On an etcher's lid, this part lets a 19 mm electrode stem slide through the vacuum wall, admits process gas round it and passes the RF return to the lid. With heights from the lid's top, the lid is 14 mm thick with a 29 mm hole, four M5 threads on a 54 mm circle and a 36 x 3.5 mm O-ring; a plastic guide, 24.1 mm across, is pressed in from -21.5 to -1.5, the stem's 18.5 x 3.5 mm O-ring rests at 36, a 24.5 mm bronze bush reaches from 40.5 to its flange at 50 to 52 under an M30 x 1.5 nut, and an M10 x 1 gas fitting seats at 27, 15 mm behind the axis. Atmosphere pushes the stem inward with 29 N, its 1.1 kg with the electrode hang sideways when the lid is open, and 20 are needed yearly.

One piece holds both of the stem's guides, so they line up however the lid was drilled. They span about 73 mm over their ends, which keeps the stem straight when the open lid lets its weight hang sideways. I turn the part from 304L, which conducts the RF return and stands the gases.

A 28.9 mm spigot centres it in the lid. The flange, 64 x 8 mm, has its seal groove inside the four screws, so the screws stay in air.

Inside, a 22 mm bore leaves 1.5 mm round the stem as the gas passage. Above it a lip of 19.4 mm carries the stem's O-ring against the atmosphere. The seat there is 24.6 mm wide: (24.6 - 19) / 2 = 2.8 mm for a 3.5 mm cord, a squeeze of 20%, which seals and still slides by hand.

The body has six milled flats, 15 mm from the axis; the rear one seats the gas fitting. The thread for the nut starts above a 3 mm relief.

The part in FreeCAD (millimetres):

```python
"""Gland."""

from math import cos, radians, sin
import FreeCAD as App
import Part
from FreeCAD import Vector


def polar(r, angle):
    return r * cos(radians(angle)), r * sin(radians(angle))


def circle_of(d, n, start=0):
    return [polar(d / 2, start + 360 * k / n) for k in range(n)]


CLEAR = {3: 3.4, 3.5: 3.9, 4: 4.5, 5: 5.5, 6: 6.6, 8: 9, 10: 11, 16: 18}
RELIEF = 3  # behind a thread of pitch 1.5
GROOVE_DEPTH, GROOVE_WIDTH = 0.75, 1.3  # of an O-ring's cord
GLAND_SEAL = (36, 3.5)
STEM_D = 19
GLAND_D, GLAND_H, GLAND_FLANGE, GLAND_FLANGE_T, GLAND_SCREWS, GLAND_PORT_Z, GLAND_FLAT = 34, 50, 64, 8, circle_of(54, 4, 45), 27, 15
GLAND_NECK = 27
GLAND_HEXAGON_Z = 19
GLAND_BORE = 22
GLAND_SEAT = 24.6
GLAND_SEAT_Z = 36
GLAND_THREAD = 30
GLAND_SPIGOT = 29
GLAND_SPIGOT_L = 13
GUIDE_D = 24
Z = Vector(0, 0, 1)


def turned(profile):
    """A profile of (diameter, z), revolved about z."""
    points = [Vector(d / 2, 0, z) for d, z in profile]
    section = Part.Face(Part.makePolygon(points + points[:1]))
    return section.revolve(Vector(0, 0, 0), Z, 360)


def seal_groove(ring, z, into):
    """A face groove for an O-ring (bore, cord), from the face at z upward (1) or downward (-1)."""
    bore, cord = ring
    outer, floor = bore + 2 * GROOVE_WIDTH * cord, z + into * GROOVE_DEPTH * cord
    return turned([(bore, z), (outer, z), (outer, floor), (bore, floor)])


def turned_gland():
    """Carries both of the stem's guides, 73 over their ends; its spigot centres it in the lid."""
    spigot = [(GLAND_BORE, 4), (GUIDE_D, 4), (GUIDE_D, -GLAND_SPIGOT_L), (GLAND_SPIGOT - 0.08, -GLAND_SPIGOT_L), (GLAND_SPIGOT - 0.08, 0)]
    return turned([*spigot, (GLAND_FLANGE, 0), (GLAND_FLANGE, GLAND_FLANGE_T), (GLAND_NECK, GLAND_FLANGE_T), (GLAND_NECK, GLAND_HEXAGON_Z), (GLAND_D, GLAND_HEXAGON_Z),
                   (GLAND_D, GLAND_SEAT_Z - 1.5), (GLAND_D - 3, GLAND_SEAT_Z), (GLAND_THREAD - 2.2, GLAND_SEAT_Z),
                   (GLAND_THREAD - 2.2, GLAND_SEAT_Z + RELIEF), (GLAND_THREAD, GLAND_SEAT_Z + RELIEF), (GLAND_THREAD, GLAND_H - 1), (GLAND_THREAD - 2, GLAND_H),
                   (GLAND_SEAT + 1, GLAND_H), (GLAND_SEAT, GLAND_H - 1.5), (GLAND_SEAT, GLAND_SEAT_Z), (STEM_D + 0.4, GLAND_SEAT_Z), (STEM_D + 0.4, GLAND_SEAT_Z - 3), (GLAND_BORE, GLAND_SEAT_Z - 3)])


gland = turned_gland()
gland = gland.cut(seal_groove(GLAND_SEAL, 0, 1))
for x, y in GLAND_SCREWS:
    gland = gland.cut(Part.makeCylinder(CLEAR[5] / 2, GLAND_FLANGE_T, Vector(x, y, 0)))
flat = Part.makeBox(GLAND_D, 4, GLAND_SEAT_Z - GLAND_HEXAGON_Z, Vector(-GLAND_D / 2, GLAND_FLAT, GLAND_HEXAGON_Z))
for k in range(6):
    gland = gland.cut(flat.rotated(Vector(0, 0, 0), Z, 60 * k))
gland = gland.cut(Part.makeCylinder(10 / 2, GLAND_D, Vector(0, 0, GLAND_PORT_Z), Vector(0, 1, 0)))

result = gland
Part.show(result)
```
